Two legs of a toy spider rock together as it rolls. Datum: their pivot, 13 mm above the floor; "out" is from the toy's middle.
- Pivot: a 4 mm post from 8.35 to 21 out, with a screw head 5.5 across on its end.
- Drive: a 9.8 mm eccentric with 3 mm of throw, on the axle 16 mm behind and level with the pivot. It starts 20.4 out and turns 12 times a second at 1 m/s.
- The drive passes down a slot between walls at 20.0 and 22.8 out. The outer wall's top is 9.5 above the pivot. The inner wall has a seat 8.1 mm across round the pivot.
- The legs pass over a 26 mm tyre, which ends 34.5 out, and stay within 67.5 out.
- The rearmost toe rises and falls by at least 15 mm; no toe touches the floor.
- A toe bent 10 mm springs back, and the legs stay on under 67 N.
- 200,000 a year.

Legs that get crushed should bend, so both are one polypropylene moulding with fixed knees and ankles. Hinges would only add pieces to lose.

A plate 2.4 mm thick goes down the slot with 0.2 mm on each side. Its closed yoke, 10 mm high inside, rides on the eccentric. The rear toe is about 51 mm from the pivot, so it moves 6 × 51 / 16 = 19 mm. I set the yoke 0.6 mm low, which shifts the swing to 13.0° up and 8.6° down and keeps the toes over 2 mm off the floor.

A plate alone would tilt on the post, so a barrel with a bore over 12 mm long carries it. The screw's head sits in a recess in the plate's outer face.

The legs are hollow from below, with 3° of draft, for thin, even walls. I estimate that a toe recovers from 15 mm, to be tested. A sideways pull at the knee bends the plate for good from about 7 N; the slot leaves no room for a thicker one.

The part in CadQuery (millimetres):

```python
"""Rear left legs."""

from math import acos, atan2, cos, hypot, radians, sin, sqrt, tan
import cadquery as cq

WHEELBASE = 45
AXLE_X = WHEELBASE / 2
WASHER_HEAD_D = 5.5
POST_D = 4
POST_END = 21
POST_ROOT_END = 8.35
PIVOT_X = 6.5
LEVER_Y, LEVER_T = 20.2, 2.4
ARM = AXLE_X - PIVOT_X
THROW = 3
ECCENTRIC_D = 9.8
YOKE_DROP, YOKE_PLAY, YOKE_BAR = 0.6, 0.2, 1.6  # the legs' weight keeps the play under the eccentric
PIVOT_PLAY, BARREL_D, BARREL_Y = 0.15, 6, POST_ROOT_END + 0.15  # the barrel keeps the lever upright on its post
NAVE_D = 7.8
NAVE_Y = 18.6
RECESS_W, RECESS_Y = WASHER_HEAD_D + 0.4, POST_END - 0.15  # for the screw's head
BAR_UNDER, BAR_TOP, STEM_FRONT, STEM_UNDER, STEM_ROUND = 13.4, 17.7, 11, 9.5, 1.8  # from the pivot
ROOT_Y = 18.3
PAIRS = {
    "rear": {"bar": (2, 20.5), "outer": ((30.8, 32.6, 26.7), 40, 42, 42, 43, 51, 16.2), "inner": ((8.8, 36.3, 29), 80, 83, 49, 43.5, 52.5, 21.6)},
}
SHIN_L = 23.5
KNEE_D, KNEE_W, ANKLE_D, ANKLE_W = 5, 7.7, 3.8, 7.1
THIGH = (3.7, 0, 0.09, [(-2, 1.5, 3.7, 4.4, 2.5), (2.7, 1.3, 4, 4.6, 2.6), (4.7, 1.1, 4.4, 4.9, 2.8), (6.2, 0.4, 4.6, 5, 2.8), (10, 0.4, 4.8, 5.2, 2.8), (12.6, 0.6, 4.75, 5.15, 2.8), (14.2, 1.6, 4.65, 5.05, 2.8), (19, 1.9, 3.9, 4.3, 2.8), (25, 0.4, 2, 2.4, 2.8)])
THIGH_RIDGE = (2.9, 0, 0.09, [(2.9, 3, 4.1, 4.4, 2.1), (4.5, 3, 5.2, 5.5, 2.1), (10, 3, 5.7, 6, 2.1), (14, 3, 5.6, 5.9, 2.1), (19, 2.5, 4.8, 5.1, 2.1), (24.8, 1, 2.9, 3.2, 2.1)])
THIGH_ROOT = (*THIGH[:3], [(11, -5, 3.5, 3.9, 2.8), (23, -5, 2, 2.4, 2.8)])  # a gusset under the outer thigh, where no core passes the yoke
KNEE = (3.2, 0.02, 0.05, [(-3, 0.6, 2, 2.6, 2.2), (-1.2, -1.2, 2.6, 3.4, 2.2), (2.6, -1.1, 2.4, 3.2, 2.2), (4.6, -1.4, 1.4, 2, 2.2), (8, -1.6, 1.2, 1.8, 2)])
KNEE_CAP = (2.4, 0.03, 0.1, [(-2.6, 2, 2.6, 2.9, 1.7), (-0.8, 2, 3.6, 3.9, 1.7), (2.9, 2, 3.4, 3.7, 1.7), (3.9, 2, 2.4, 2.7, 1.5)])
KNEE_TONGUE = (1.7, 0.05, 0.1, [(-1.6, 2.5, 3, 3.2, 1.2), (-0.3, 2.5, 4.1, 4.3, 1), (2.5, 2.5, 3.9, 4.1, 0.95), (3.1, 2.5, 3.3, 3.5, 0.8)])
SHIN = (3.65, 0.025, 0.12, [(3.7, 1.2, 1.7, 2.3, 2.3), (4.8, 0.1, 2, 2.9, 2.3), (7, -2.3, 2, 3, 2.3), (SHIN_L + 0.4, -1.4, 1.2, 1.9, 2.2)])
SHIN_PLATE = (3.95, 0.025, 0.12, [(15, -1.7, -1.4, -1.2, 3.2), (17, -1.6, 0.3, 0.6, 3), (SHIN_L - 1, -1.3, 0.4, 0.7, 2.9)])
SHIN_TAB = (1.25, 0, 0.1, [(SHIN_L - 3.4, 1.4, 1.8, 2, 0.9), (SHIN_L - 3, 1.4, 2.3, 2.45, 0.9), (SHIN_L + 0.7, 1.2, 1.95, 2.1, 0.9)])
NOSES = [((4.6, 2.2, 2.2), (3, 3.65, 1.75)), ((3.2, 3.3, 1.25), (2.4, 4.05, 1))]
TOE_L = 7
HOLLOW_DRAFT = 3  # the legs are cored out from below
FAR = 150


def slope(angle):
    return tan(radians(angle))


def faceted(sections):
    """A ruled loft through polygons, whose flat sides are true planes."""
    sections = [[cq.Vector(*point) for point in points] for points in sections]

    def flat(points):
        return cq.Face.makeFromWires(cq.Wire.makePolygon(points, close=True))

    faces = [flat(sections[k]) for k in (0, -1)]
    for near, far in zip(sections, sections[1:]):
        for a, b, c, d in zip(near, near[1:] + near[:1], far[1:] + far[:1], far):
            twist = (b - a).cross(c - a).normalized().dot(d - a)
            faces.append(flat([a, b, c, d]) if abs(twist) < 1e-9 else cq.Face.makeRuledSurface(cq.Edge.makeLine(a, b), cq.Edge.makeLine(d, c)))
    return cq.Solid.makeSolid(cq.Shell.makeShell(faces)).fix()


def peg(d, y0, y1, angle):
    """A round boss or core pin on the pivot, of diameter d at y0, which narrows on its way to y1."""
    length = abs(y1 - y0)
    return cq.Solid.makeCone(d / 2, d / 2 - length * slope(angle), length, cq.Vector(0, y0, 0), cq.Vector(0, y1 - y0, 0))


def lead_in(d, y, way, size=0.3):
    """The chamfer at the mouth of a hole that runs from y that way."""
    return peg(d + 2 * size, y, y + way * (size + 0.05), 45)


def above(z):
    return cq.Workplane(origin=(0, 0, z)).box(2 * FAR, 2 * FAR, FAR, centered=(True, True, False))


def along(profile, half):
    """A section of (y, z), drawn along the spider."""
    return cq.Workplane("YZ", origin=(-half, 0, 0)).polyline(profile).close().extrude(2 * half)


def bar(width, taper, lean, rows):
    half = lambda s, n: width - taper * s - lean * n
    return faceted([[(s, side * w, n) for side in (1, -1) for w, n in ((half(s, under), under), (half(s, shoulder), shoulder), (flat, back))[::side]] for s, under, shoulder, back, flat in rows])


def nose(*rows):
    circles = [cq.Workplane(cq.Plane((s, 0, n), xDir=(-1, 0, 0), normal=(0, 0, 1))).circle(r).val() for s, n, r in rows]
    return cq.Solid.makeLoft(circles, True)


def foot_bars(length):
    cuff = length - TOE_L
    toe = (2.75, 0.85 / length, 0.2, [(-0.5, -1.45, 1, 1.6, 2), (cuff, -1.2, 1.3, 1.9, 1.8), (length, -0.9, 0.3, 0.7, 1.5)])
    sleeve = (3.1, 0.03, 0.085, [(-0.3, -1.35, 1.5, 2.3, 2.2), (cuff - 0.6, -1.1, 1.5, 2.2, 1.9), (cuff + 0.5, -1, 0.8, 1.4, 1.6), (cuff + 3.6, -0.85, -0.6, -0.4, 1.6)])
    start = cuff - (8.5 if cuff > 12 else 3.2)
    collar = (3.15, 0, 0.085, [(-0.35, 1, 1.7, 2.55, 2.3), (0.6, 1, 1.7, 2.55, 2.3), (1.3, 1, 1.4, 2.1, 2.1)])
    rib = (1.2, 0, 0.1, [(start, 1.5, 1.9, 2.1, 0.8), (start + 0.5, 1.5, 2.45, 2.6, 0.8), (cuff - 1.4, 1.5, 2.35, 2.5, 0.8), (cuff - 0.4, 1.2, 1.7, 1.9, 0.7)])
    nail = (1.1, 0, 0.1, [(cuff + 1.2, 0.8, 1.3, 1.5, 0.7), (cuff + 1.7, 0.8, 1.75, 1.9, 0.7), (length - 2.4, 0.5, 1.25, 1.4, 0.7), (length - 1.5, 0.4, 0.6, 0.8, 0.5)])
    return [toe, sleeve, collar, nail, rib]


def sloped(s, n, drop):
    """(out, up) of a point on a bar that drops by that angle."""
    return s * cos(radians(drop)) + n * sin(radians(drop)), n * cos(radians(drop)) - s * sin(radians(drop))


def dropped(angle):
    return cq.Location((0, 0, 0), (0, angle, 0))


def leg_frames(row):
    """The upright planes of thigh and shin, both from the knee, and the ankle in the shin's."""
    knee, thigh_heading, shin_heading, _, shin_drop, _, _ = row
    out, up = sloped(SHIN_L, 0, shin_drop)
    return cq.Location(knee, (0, 0, thigh_heading + 180)), cq.Location(knee, (0, 0, shin_heading)), cq.Location((out, 0, up))


def joint_disc(d, width):
    return cq.Workplane("XZ", origin=(0, width / 2, 0)).circle(d / 2).extrude(width).faces("|Y").edges().chamfer(0.3).val()


def beyond(y, angle):
    """All that lies outside a plane, which passes y at the underside of the lever's bar and leans outward."""
    return along([(y - 60 * slope(angle), BAR_UNDER - 60), (FAR, BAR_UNDER - 60), (FAR, BAR_UNDER + 60), (y + 60 * slope(angle), BAR_UNDER + 60)], FAR)


def leg_skin(row, over_yoke):
    *_, thigh_drop, shin_drop, foot_drop, foot_length = row
    thigh, shin, ankle = leg_frames(row)
    on_thigh, on_shin, on_foot = thigh * dropped(thigh_drop), shin * dropped(shin_drop), shin * ankle * dropped(foot_drop)
    leg = cq.Workplane(obj=bar(*THIGH).moved(on_thigh)).union(bar(*THIGH_RIDGE).moved(on_thigh))
    if over_yoke:
        leg = leg.union(cq.Workplane(obj=bar(*THIGH_ROOT).moved(on_thigh)).cut(beyond(LEVER_Y + LEVER_T, 1)))
    leg = leg.intersect(beyond(ROOT_Y if over_yoke else LEVER_Y + 0.6, 2).intersect(above(BAR_UNDER)))
    for shape in (KNEE, KNEE_CAP, KNEE_TONGUE, SHIN, SHIN_PLATE, SHIN_TAB):
        leg = leg.union(bar(*shape).moved(on_shin))
    for rows in NOSES:
        leg = leg.union(nose(*rows).moved(on_shin))
    for shape in foot_bars(foot_length):
        leg = leg.union(bar(*shape).moved(on_foot))
    return leg.union(joint_disc(KNEE_D, KNEE_W).moved(shin)).union(joint_disc(ANKLE_D, ANKLE_W).moved(shin * ankle))


def groove(stations):
    """A groove that is open downward, through (out, ceiling, half width)."""
    wider = 9 * slope(HOLLOW_DRAFT)
    return faceted([[(r, -half - wider, z - 9), (r, half + wider, z - 9), (r, half, z), (r, -half, z)] for r, z, half in stations])


def leg_room(row):
    *_, thigh_drop, shin_drop, foot_drop, foot_length = row
    thigh, shin, _ = leg_frames(row)
    out, up = sloped(SHIN_L, 0, shin_drop)
    upper = [(-0.8, 2.2, 1.9)] + [(*sloped(s, n, thigh_drop), 2.3) for s, n in ((1.5, 3.3), (5, 3.9), (10, 4.3), (14, 4.2), (20, 3.2))]
    crest = [(*sloped(s, n, thigh_drop), 1.5) for s, n in ((4, 3.5), (5.5, 4.6), (10, 5.05), (14, 4.95), (19, 4.15))]
    lower = [(-0.6, 2.1, 1.8)] + [(*sloped(s, n, shin_drop), half) for s, n, half in ((0, 2.4, 1.9), (4.5, 1.7, 1.9), (7.5, 2.05, 2.3), (SHIN_L - 1, 1.1, 1.95))]
    lower += [(out + r, up + z, half) for s, n, half in ((1.5, 1.35, 1.85), (foot_length - TOE_L, 1, 1.4), (foot_length - 3, -0.2, 0.9), (foot_length - 1.5, -1.3, 0.8)) for r, z in [sloped(s, n, foot_drop)]]
    return (
        cq.Workplane(obj=groove(upper).moved(thigh))
        .union(groove(crest).moved(thigh))
        .intersect(beyond(LEVER_Y + LEVER_T + 0.05, 1))
        .union(groove(lower).moved(shin))
    )


def lever_outer(z):
    """The lever's outer face under its bar, where it has draft."""
    return LEVER_Y + LEVER_T - (BAR_UNDER - z) * slope(0.6)


def recess():
    """The room for the screw's head in the lever's outer face, open downward."""
    r, deep = RECESS_W / 2, 12
    floor = [(RECESS_Y + z * slope(0.6), z) for z in (-deep, deep)]
    return (
        cq.Workplane("XZ")
        .moveTo(-r, 0)
        .threePointArc((0, r), (r, 0))
        .lineTo(r + deep * slope(1), -deep)
        .lineTo(-r - deep * slope(1), -deep)
        .close()
        .extrude(-30)
        .intersect(along(floor + [(30, deep), (30, -deep)], FAR))
    )


def lever(bar_from, bar_to):
    slot, middle = ECCENTRIC_D + YOKE_PLAY, -YOKE_DROP - YOKE_PLAY / 2
    near, far, ring = ARM - THROW - YOKE_PLAY, ARM + THROW + YOKE_PLAY, slot / 2 + YOKE_BAR
    waist, nave = (bar_from * STEM_UNDER / BAR_TOP - 1.8, STEM_UNDER), NAVE_D / 2 + 0.1

    # where the stem's back runs into the nave
    foot = cq.Vector(0.5 - nave, 0)
    back = (cq.Vector(*waist) - foot).normalized()
    meet = foot + back * (sqrt(nave**2 - foot.cross(back).Length ** 2) - foot.dot(back))
    # the direction in which the underside touches both nave and yoke
    under = atan2(middle, near) - acos((nave - ring) / hypot(near, middle))

    side = (
        cq.Workplane("XZ")
        .moveTo(near, middle - ring)
        .lineTo(far, middle - ring)
        .threePointArc((far + ring, middle), (far, middle + ring))
        .lineTo(STEM_FRONT + STEM_ROUND, middle + ring)
        .tangentArcPoint((-STEM_ROUND, STEM_ROUND))
        .lineTo(STEM_FRONT, BAR_UNDER - STEM_ROUND)
        .tangentArcPoint((STEM_ROUND, STEM_ROUND))
        .lineTo(bar_to, BAR_UNDER)
        .lineTo(bar_to, BAR_UNDER + 3)
        .lineTo(bar_to - 3, BAR_TOP)
        .lineTo(bar_from, BAR_TOP)
        .lineTo(*waist)
        .lineTo(meet.x, meet.y)
        .threePointArc((-nave, 0), (nave * cos(under), nave * sin(under)))
        .lineTo(near + ring * cos(under), middle + ring * sin(under))
        .tangentArcPoint((near, middle - ring), relative=False)
        .close()
        .moveTo(ARM, middle)
        .slot2D(far - near + slot, slot)
        .extrude(-30)
        .edges(cq.selectors.NearestToPointSelector((bar_from, 15, BAR_TOP)))
        .fillet(1)
    )
    section = [(LEVER_Y, -10), (lever_outer(-10), -10), (lever_outer(BAR_UNDER), BAR_UNDER), (LEVER_Y + LEVER_T - 0.15, BAR_TOP + 1), (LEVER_Y + 0.15, BAR_TOP + 1), (LEVER_Y, BAR_UNDER)]
    return (
        side.intersect(along(section, FAR))
        .union(peg(NAVE_D, LEVER_Y + 0.1, NAVE_Y, angle=0.5))
        .union(peg(BARREL_D, BARREL_Y, NAVE_Y + 0.1, angle=-0.5))
        .cut(peg(POST_D + PIVOT_PLAY, POST_END, BARREL_Y, angle=-0.5))
        .cut(lead_in(POST_D + PIVOT_PLAY + 0.2, BARREL_Y, 1, size=0.2))
        .cut(recess())
    )


def pair_skin(end):
    skin = lever(*PAIRS[end]["bar"])
    for leg in ("outer", "inner"):
        skin = skin.union(leg_skin(PAIRS[end][leg], leg == "outer"))
    return skin


def leg_pair(end):
    part = pair_skin(end)
    for leg in ("outer", "inner"):
        part = part.cut(leg_room(PAIRS[end][leg]))
    return part


result = leg_pair("rear").mirror("XZ")
```
